- Raises a charcoal pan: it turns through 26° and swings two arms that carry the pan between them.
- Datum: the grill's middle plane. The arms, 3 mm plate and 240 mm long, are welded on at 282.5 mm to each side.
- A paddle, 30 mm wide, is welded on at 245 mm on one side. A screw pushes it with up to 120 N, 80 mm below the axis.
- Pan, cradle and fuel weigh about 40 N, shared by the arms. The pan must stay within 3° of level.
- The ends turn in open-topped slots, cut to suit, in two 1.5 mm plates whose inner faces are at 285.7 mm. The firebox walls are at 306.7 mm, and their top rims are folded inward to 297.5 mm.
- It lies just ahead of a charcoal fire, and lifts out for assembly.
- 20,000 a year.

Twist matters more than strength here, because the paddle sits near one end and half the torque travels to the far arm: 20 × 240 = 4,800 N·mm over 527 mm.

A steel tube 16 mm across with a 1.5 mm wall has a torsion constant of 3,630 mm⁴. It twists 4,800 × 527 / (80,000 × 3,630) = 0.0087 rad, or 0.5°. The far arm's end then hangs 2.1 mm low, which tilts the pan by about 0.2°. Bending from the screw's push is only about 20 MPa.

The length is 592 mm. Each end passes 10.3 mm beyond the inner face of its slotted plate and stays about 10 mm clear of the firebox wall, so it can shift sideways without dropping out or rubbing. The rims limit the length: the shaft lifts out between them with 297.5 − 296 = 1.5 mm to spare at each end.

S235 drawn tube is simply sawn to length; it welds well to arms and paddle. Heat-resistant black paint follows the welding.

The part in CadQuery (millimetres):

```python
"""Lift shaft."""

import cadquery as cq

SHAFT_D = 16
SHAFT_WALL = 1.5
SHAFT_L = 592

bore = SHAFT_D - 2 * SHAFT_WALL

result = (
    cq.Workplane("XY")
    .circle(SHAFT_D / 2)
    .circle(bore / 2)
    .extrude(SHAFT_L / 2, both=True)
)
```
